This is the front end of a 60 mm planetary gearbox. It joins the fixed ring gear to the customer's machine and carries the output shaft's bearings. Heights run from the ring's front face, z = 0, towards the machine.

- Ring gear: 60 mm outside, centring bore 47 mm and 2.5 deep, eight M3 threads on a 53 mm circle, 10 degrees either side of each diagonal.
- Machine face at z = 20: pilot 50 g6, 3 high; four M5 bolts on a 70 mm circle on the diagonals, heads (8.5 mm) on the gearbox's side.
- Two ball bearings, 35 mm outside, 10 wide, outer rings at z = 1 to 11 and 12.5 to 22.5. Their preload draws the outer rings together.
- A 41 mm cage turns just below z = 0.
- Loads: 40 Nm; 240 N sideways at z = 40; 220 N thrust either way.
- Outline 60 x 60 mm; case up to 80 °C; hosed down.
- 1,500 a year.

The planets run true to the ring only if the bearing seat and the ring's spigot share one axis, so both are turned in one chucking from square 6061-T6 bar. The spigot is 46.99 mm in the 47 bore, the seat 34.98 mm.

One circlip groove, 37 mm across, lies between the bearings. Its 1.5 mm ring keeps the outer rings apart and takes thrust both ways, so the seat needs no shoulder. At about 50 K of warming the aluminium outgrows the 0.02 mm grip, so retaining compound goes in too.

Behind a 10 mm square flange the body necks down to 59.8 mm, which leaves 0.85 mm beside the M5 heads. The M3 heads seat 4.5 mm below the flange face. Their 7 mm counterbores bite 2 mm into the pilot's rim at eight places, and the pilot centres on what is left between them. The sides are anodised, with bore and spigot masked, as a 10 µm film would use up the spigot's 0.01 mm of play; pilot and face are turned bright afterwards.

CAD program (OpenSCAD, mm):

```openscad
// Output housing.

$fn = 192;

EDGE = 0.3;  // usual chamfer
SPIGOT_PLAY = 0.01;
SEAT_GRIP = 0.02;
// 6003-2RS
OUT_OD = 35;
OUT_W = 10;
OUT_SEAT = OUT_OD - SEAT_GRIP;
// DIN 472 35 x 1.5
CLIP_GROOVE = 37;
CLIP_T = 1.5;
CLIP_PLAY = 0.1;  // a groove is this much wider than its circlip
M3_CLEAR = 3.4;  // ISO 4762
SQUARE = 60;
BODY_D = 60;
BOLT_CIRCLE = 70;
HOUSING_H = 20;
SPIGOT_D = 47;
SPIGOT_H = 2;
SPIGOT_BORE = 43;
SPIGOT = SPIGOT_D - SPIGOT_PLAY;
SCREW_CIRCLE = 53;
SCREW_SPREAD = 10;
BOLT_ANGLES = [45, 135, 225, 315];
FRONT_ANGLES = [for (corner = BOLT_ANGLES, side = [-1, 1]) corner + side * SCREW_SPREAD];
FRONT_SINK_D = 7;
FRONT_SINK = 4.5;
FLANGE_D = 80;
FLANGE_T = 10;
BOLT_HOLE = 5.5;
PILOT_D = 49.98;
PILOT_H = 3;
NECK_D = BODY_D - 0.2;  // cleans up inside the square bar
CAGE_ROOM = 0.6;
CAGE_GAP = 1;
HOUSING_TOP = HOUSING_H + PILOT_H;
HOUSING_GROOVE = CAGE_GAP + OUT_W;

neck = HOUSING_H - FLANGE_T;
eps = 0.01;

module on_circle(diameter, angles, z) {
    for (angle = angles)
        translate([diameter / 2 * cos(angle), diameter / 2 * sin(angle), z])
            children();
}

function point(corner) = [corner[0] / 2, corner[1]];

// The point at a distance from a on the way to b.
function toward(a, b, distance) = a + distance * (b - a) / norm(b - a);

// Profile of a turned piece. A corner is [diameter, z] or [diameter, z, chamfer].
module half_section(corners) {
    n = len(corners);
    polygon([
        for (i = [0 : n - 1])
            let (
                corner = corners[i],
                p = point(corner),
                before = point(corners[(i + n - 1) % n]),
                after = point(corners[(i + 1) % n])
            )
            each len(corner) == 3
                ? [toward(p, before, corner[2]), toward(p, after, corner[2])]
                : [p]
    ]);
}

// Corners of a circlip's groove, from z upward.
function groove(seat_d, z, groove_d, t) =
    let (top = z + t + CLIP_PLAY)
    [[seat_d, z], [groove_d, z], [groove_d, top], [seat_d, top]];

module turned_body() {
    rotate_extrude()
        half_section([
            [SPIGOT_BORE, -SPIGOT_H],
            [SPIGOT_BORE, CAGE_ROOM],
            [OUT_SEAT, CAGE_ROOM, EDGE],
            each groove(OUT_SEAT, HOUSING_GROOVE, CLIP_GROOVE, CLIP_T),
            [OUT_SEAT, HOUSING_TOP, EDGE],
            [PILOT_D, HOUSING_TOP, EDGE],
            [PILOT_D, HOUSING_H],
            [FLANGE_D, HOUSING_H, EDGE],
            [FLANGE_D, neck, EDGE],
            [NECK_D, neck],
            [NECK_D, 0, EDGE],
            [SPIGOT, 0],
            [SPIGOT, -SPIGOT_H, EDGE]
        ]);
}

module counterbore_hole(d, sink_d, sink, depth) {
    translate([0, 0, -depth - eps])
        cylinder(d = d, h = depth + 2 * eps);
    translate([0, 0, -sink])
        cylinder(d = sink_d, h = sink + eps);
}

module housing() {
    difference() {
        intersection() {
            turned_body();
            cube([SQUARE, SQUARE, 3 * HOUSING_H], center = true);
        }
        on_circle(BOLT_CIRCLE, BOLT_ANGLES, neck - eps)
            cylinder(d = BOLT_HOLE, h = FLANGE_T + 2 * eps);
        on_circle(SCREW_CIRCLE, FRONT_ANGLES, HOUSING_TOP)
            counterbore_hole(M3_CLEAR, FRONT_SINK_D, PILOT_H + FRONT_SINK, HOUSING_TOP);
    }
}

housing();
```
